A hand lever's 12 mm shaft runs 42 mm above a cart's axle and square to it, and this part has to pass its swing of 14 degrees on to a sliding collar on the axle, pulling evenly on both sides of the collar's 56 mm rim. The shaft has a flat 10 mm wide and 57 mm long, centred over the axle, which may be tapped; the shaft is slid in lengthwise first, and this part then goes on from above with the collar in place. The collar's hub is 36 mm across and leaves 25 mm along the axle; the pull is 43 N, or 650 N in all if the clutch jams and someone forces the lever, in wet and mud; 300 are needed a year.

A flat fork, open below, drops over the hub and is then bolted to the shaft's flat through two holes 32 mm apart. I laser-cut it from 4.76 mm stainless 304, which needs no coating where it rubs, and tumble its edges.

The slot is 37 mm wide, 1 mm more than the hub, and leaves tines 9.5 mm wide. They end 1.5 mm below the axle's centre, so they push on the rim at both sides of the axle and don't tip the collar. A forced lever bends the plate most where it leaves the flat: 650 N x 38 mm on a section 56 mm wide gives about 118 MPa, which 304 stands.

CAD program (CadQuery, mm):

```python
"""Dog fork. Flat, with the lever shaft's length along x and its axis at y = 0. Its tines end just below the axle's centre."""

import cadquery as cq

SIDES = (-1, 1)  # left, right
TYRE_D = 260
AXLE_Z = TYRE_D / 2
DOG_HUB = 36
LEVER_AT = (-34, 172)
FORK_T = 4.76
FORK_HALF = 28
FORK_BOLTS = 16

drop = LEVER_AT[1] - AXLE_Z
height = 10 + drop + 1.5

slot = (
    cq.Workplane("XY")
    .center(0, -drop - 5)
    .slot2D(10 + DOG_HUB + 1, DOG_HUB + 1, 90)
    .extrude(FORK_T)
)
bolts = (
    cq.Workplane("XY")
    .pushPoints([(s * FORK_BOLTS, 0) for s in SIDES])
    .circle(3.3)
    .extrude(FORK_T)
)
fork = (
    cq.Workplane("XY")
    .center(0, 10 - height / 2)
    .rect(2 * FORK_HALF, height)
    .extrude(FORK_T)
    .edges("|Z")
    .edges(">Y")
    .fillet(6)
    .cut(slot)
    .cut(bolts)
)

result = fork
```
